Three riders sit side by side in a welded frame on a robot arm. At each end of the row stands an upright, and that is this part.

Datum is its top end. Five level rails, 40 mm square and flush with it front and back, are welded to its inner side at 20, 315, 525, 700 and 875 mm. A brace meets its front at 533 mm. A bearing shoe, 128 mm long and 40 mm wide, is welded on its front at 97 mm, and a lifting eye on its back at 390 mm. At 907 mm its centre line meets that of the next member, also 40 mm square, which turns forward by 45°.

With riders hanging in their restraints at 2 g, I estimate 1.1 kN m of bending above the brace and much less below. A separate solid core may be slid in from the top, ground to whatever bore you choose. Weight counts, and the frame is outdoors under a roof. Eighty a year.

The rails fix the outside at 40 mm square, so the question is the wall. A 3 mm tube with its rounded corners has a section modulus of about 4.76 cm³, and 1.1 kN m would put 231 MPa into it right beside welds. Solid bar would cure that, but it would be dead weight below the brace.

I use 40 × 3 mm S355 tube and take up the offer of a core. With the 34 mm bore filled from the top to below the brace, the modulus more than doubles, to about 10.2 cm³, and the stress falls to about 108 MPa. The core is welded in at the top, or it would slide down to the bend. The rest stays hollow.

The tube is only sawn: square at the top, and at 22.5° at the foot, half of the 45° turn, so both members meet with equal faces. It has no holes to weaken it. It is coated with the finished frame.

The part in CadQuery (millimetres):

```python
"""Outer upright, lying along X: its top end is at X = 0 and its front faces +Y."""

import math
import cadquery as cq

TUBE = 40
TUBE_WALL = 3
TUBE_R = 5
TOP_Y = 765
KNEE_Y = -142


def box_tube(length, start=0.0, end=0.0, size=TUBE, wall=TUBE_WALL):
    """Square tube along X, or bar if it has no wall; a mitre moves an end by its tangent times Y."""
    a, b = (math.tan(math.radians(m)) * size for m in (start, end))
    plane = cq.Workplane("YZ", origin=(-size, 0, 0))
    tube = plane.rect(size, size).extrude(length + 2 * size).edges("|X").fillet(TUBE_R)
    if wall:
        bore = size - 2 * wall
        tube = tube.cut(plane.rect(bore, bore).extrude(length + 2 * size).edges("|X").fillet(TUBE_R - wall))
    mitred = (
        cq.Workplane("XY")
        .polyline([(-a, -size), (length - b, -size), (length + b, size), (a, size)])
        .close()
        .extrude(size, both=True)
    )
    return tube.intersect(mitred)


UPRIGHT_CUT = (TOP_Y - KNEE_Y, 0, -22.5)

result = box_tube(*UPRIGHT_CUT)
```
